Please design the plate that stiffens a robot's 2 mm steel hull wall where the front track mounting and the track drive both bolt on. One goes on each side: 200 a year.

x is forward from the mounting's middle, z up from the ground.
- Mounting: M10 weld nuts with 12.5 mm collars at x = ±36, z = 214 and 250. It brings in 323 N m of bending.
- Drive axis at x = 197, z = 212. A housing outside has a 72 mm spigot, 7 mm long; a reducer inside has a 118 mm flange. Four M8 screws on a 98 mm circle, at 45°, clamp both through the wall. Torque reaches 180 N m, and the track pulls 1.7 kN, 110 mm outside the wall.
- Steel belly: top at z = 148, flat as far as x = 270.
- A 20 × 20 steel cross member on the belly ends here at x = 103.
- A lug for a cross strap, 30 wide, underside at z = 445.5.

Two loads meet here, so I join their paths in one 6 mm S235 plate instead of fitting two patches with a soft strip of skin between them.

Over the mounting, the plate rises from the belly to the lug and narrows from 124 to 30 mm as the bending fades. Just above the mounting about 190 of the 323 N m remain. The plate alone would yield there; with the wall welded to it, 8 mm of steel see about 150 MPa. From there a band 130 mm high runs forward to x = 263. It covers the reducer's whole flange, so the four M8 screws clamp on solid steel. 

The bore is 73 mm. It clears the spigot by 0.5 mm all round and leaves the centring to the wall. The screw holes are 9.5 mm.

Between the two joints a window of 70 × 90 mm saves about 0.3 kg. It starts 20 mm above the belly, so the cross member still ends on full plate, and it stops 6 mm short of the flange. The part is flat: laser-cut, welded in and coated with the hull.

CAD program (CadQuery, mm):

```python
"""Front doubler. x is the robot's here: the mounting, on the front outrigger, has its middle at x = 255, so each x is 255 more than in the brief. z is from the ground."""

import cadquery as cq

BELLY_T = 2.5
FLOOR = 145.5
FLOOR_TOP = FLOOR + BELLY_T
DOUBLER_T = 6
SPROCKET = (452, 212)
TUBE = 40
BEAM_Z = 180
OUTRIGGERS, OUTRIGGER_Z = (-236, 255), BEAM_Z + TUBE
FLANGE_BOLTS = (72, 36)
FLANGE_Z = OUTRIGGER_Z + 12
HOUSING_PILOT = (72, 7)
HOUSING_PCD = 98
TANK_TOP = 452
STRAP_Z = TANK_TOP + 3.5
LUG = (30, 17, 10)
WELD_NUT = (12.5, 17, 8)


def doubler_outline(middle):
    """Leads an outrigger's moment down to the belly and up to a strap, which ties the two sides."""
    half = [(46, FLOOR_TOP), (62, OUTRIGGER_Z - 40), (62, OUTRIGGER_Z + 44), (LUG[0] / 2, STRAP_Z - LUG[2])]
    return [(middle + k * x, z) for k in (1, -1) for x, z in half[::k]]


def make_front_doubler():
    start, end = OUTRIGGERS[1], SPROCKET[0] + 66
    upright = (
        cq.Workplane("XZ")
        .polyline(doubler_outline(start))
        .close()
        .extrude(DOUBLER_T / 2, both=True)
        .edges("|Y and (<X or >X)")
        .fillet(20)
        .edges("|Y and <Z")
        .fillet(4)
        .edges("|Y and >Z")
        .fillet(3)
    )
    web = (
        cq.Workplane("XZ", origin=((start + end) / 2, 0, FLOOR_TOP + 65))
        .rect(end - start, 130)
        .extrude(DOUBLER_T / 2, both=True)
        .edges("|Y")
        .fillet(6)
    )
    frame_bolts = (
        cq.Workplane("XZ", origin=(start, 0, FLANGE_Z))
        .rarray(*FLANGE_BOLTS, 2, 2)
        .circle(WELD_NUT[0] / 2)
        .extrude(DOUBLER_T, both=True)
    )
    window = (
        cq.Workplane("XZ", origin=(352, 0, FLOOR_TOP + 65))
        .rect(70, 90)
        .extrude(DOUBLER_T, both=True)
        .edges("|Y")
        .fillet(15)
    )
    sprocket = cq.Workplane("XZ", origin=(SPROCKET[0], 0, SPROCKET[1]))
    housing_bolts = (
        sprocket.polarArray(HOUSING_PCD / 2, 45, 360, 4)
        .circle(9.5 / 2)
        .extrude(DOUBLER_T, both=True)
    )
    pilot = (
        cq.Workplane("XZ", origin=(SPROCKET[0], 0, SPROCKET[1]))
        .circle((HOUSING_PILOT[0] + 1) / 2)
        .extrude(DOUBLER_T, both=True)
    )
    return upright.union(web).cut(frame_bolts).cut(window).cut(housing_bolts).cut(pilot)


result = make_front_doubler()
```
